Ten a year, one per robot: the bracket that hangs the left wheel's fixed axle under the frame. Measure from the axle's centre, at the face where its 25 mm collar bears.

The frame's flat underside is 60 mm up. Its front edge is 15 mm ahead and its outer edge 50 mm outboard. Two bars there have M5 slots: one across, centred 2.5 mm ahead of the axle, ending 25 mm outboard; one lengthwise, centred 37.5 mm outboard, starting 10 mm behind the axle.

Inboard of the collar, the axle has a 22 mm seat, 4.5 mm long, with two upright flats 15 mm apart. An M14 thread and nut follow.

A kerb puts 340 N upward on the tyre, 103 mm outboard of the collar, and 100 N sideways at the floor, 150 mm below the axle. The motor's reaction is 8 N m, both ways. The nut must stay tight for years on wet floors.

An angle does the job: a web for the axle and a flange under the frame. It is laser-cut from 5 mm S420MC and bent once, at 6 mm inside radius. Black zinc plating keeps off rust, and unlike paint it doesn't creep under the nut.

The web is 5 mm thick against a 4.5 mm seat, so the nut clamps the web and not the axle's shoulder. The hole copies the seat with 0.3 mm of play on the diameter and 0.2 across the flats, which take the motor's reaction.

Just above the collar, the kerb load bends the web by 340 × 105.5 + 100 × 162.5 = 52 N m. The web is 79 mm wide there, so the stress averages 52,000 / (79 × 5² / 6) = 158 MPa, two thirds of S235's yield. But the load enters through the collar, close to the web's front edge. Spread at 45°, it is carried only from that edge to 25 mm behind the axle, a width of 40 mm: 52,000 / (40 × 5² / 6) = 312 MPa, a third over the 235 MPa at which S235 yields. A kerb could leave a web of S235 slightly bent. So the steel is S420MC, which yields at 420 MPa, a third above that stress, and takes the 6 mm bend.

The flange is 100 mm long and reaches the frame's edge. One 5.5 mm hole meets the cross bar and three meet the lengthwise one, 25, 50 and 75 mm behind the axle. The web narrows downward.

The part in build123d (millimetres):

```python
"""Left axle bracket, of S420MC: a kerb could bend S235."""

from build123d import *

CLEAR = {2: 2.4, 2.5: 2.9, 3: 3.4, 4: 4.5, 5: 5.5}  # ISO 273 medium
P = 25
BOX_W = 400
BOX_Z = 210
SIDE_Y = (BOX_W - P) / 2
AXLE_X = 15
AXLE_Y = 150
TYRE_D = 300
AXLE_Z = TYRE_D / 2
AXLE_SEAT_D = 22
AXLE_FLATS = 15
AXLE_BRACKET_T, AXLE_BRACKET_L, AXLE_BRACKET_BEND, AXLE_BRACKET_END = 5, 100, 6, 22
AXLE_BRACKET_HOLES = [(P / 2, 169), (40, SIDE_Y), (65, SIDE_Y), (90, SIDE_Y)]


def outline(*corners, plane=Plane.XY):
    """A polygon; a corner (u, v, chamfer) or (u, v, 0, radius) is broken."""
    with BuildSketch(plane) as sketch:
        with BuildLine():
            Polyline(*[c[:2] for c in corners], close=True)
        make_face()
        for u, v, *edge in corners:
            if edge:
                vertex = sketch.vertices().sort_by_distance((u, v, 0))[0]
                chamfer(vertex, edge[0]) if edge[0] else fillet(vertex, edge[1])
    return sketch.sketch


def flatted(d, above, below=None):
    """A circle with a flat `above` its centre, and perhaps one below."""
    below = below or d
    with BuildSketch() as sketch:
        Circle(d / 2)
        with Locations((0, (above - below) / 2)):
            Rectangle(2 * d, above + below, mode=Mode.INTERSECT)
    return sketch.sketch


def folded(points, thickness, radius, plane):
    """The section of bent sheet, from the corners of its middle line."""
    with BuildSketch(plane) as sketch:
        with BuildLine():
            FilletPolyline(*points, radius=radius + thickness / 2)
        trace(line_width=thickness)
    return sketch.sketch


def axle_web():
    """The hanging leg of an axle bracket, about the axle."""
    top, square = BOX_Z - AXLE_Z, BOX_Z - AXLE_Z - 6 * AXLE_BRACKET_T
    x0, x1, r = -AXLE_X, AXLE_BRACKET_L - AXLE_X, AXLE_BRACKET_END
    return outline((x0, top), (x0, -r, 0, 10), (r, -r, 0, 20), (x1, square, 0, 10), (x1, top))


def axle_hole():
    return flatted(AXLE_SEAT_D + 0.3, AXLE_FLATS / 2 + 0.1, AXLE_FLATS / 2 + 0.1).rotate(Axis.Z, 90)


t, top, reach = AXLE_BRACKET_T, BOX_Z - AXLE_Z, BOX_W / 2 - AXLE_Y
with BuildPart() as bracket:
    bent = folded([(t / 2, -AXLE_BRACKET_END), (t / 2, top - t / 2), (-reach, top - t / 2)], t, AXLE_BRACKET_BEND, Plane.YZ.offset(-AXLE_X))
    extrude(bent, AXLE_BRACKET_L, dir=(1, 0, 0))
    extrude(Plane.XZ * axle_web(), reach, both=True, mode=Mode.INTERSECT)
    extrude(Plane.XZ * axle_hole(), t, both=True, mode=Mode.SUBTRACT)
    with Locations(*[(x - AXLE_X, AXLE_Y - y, top) for x, y in AXLE_BRACKET_HOLES]):
        Hole(CLEAR[5] / 2, t)

result = bracket.part
```
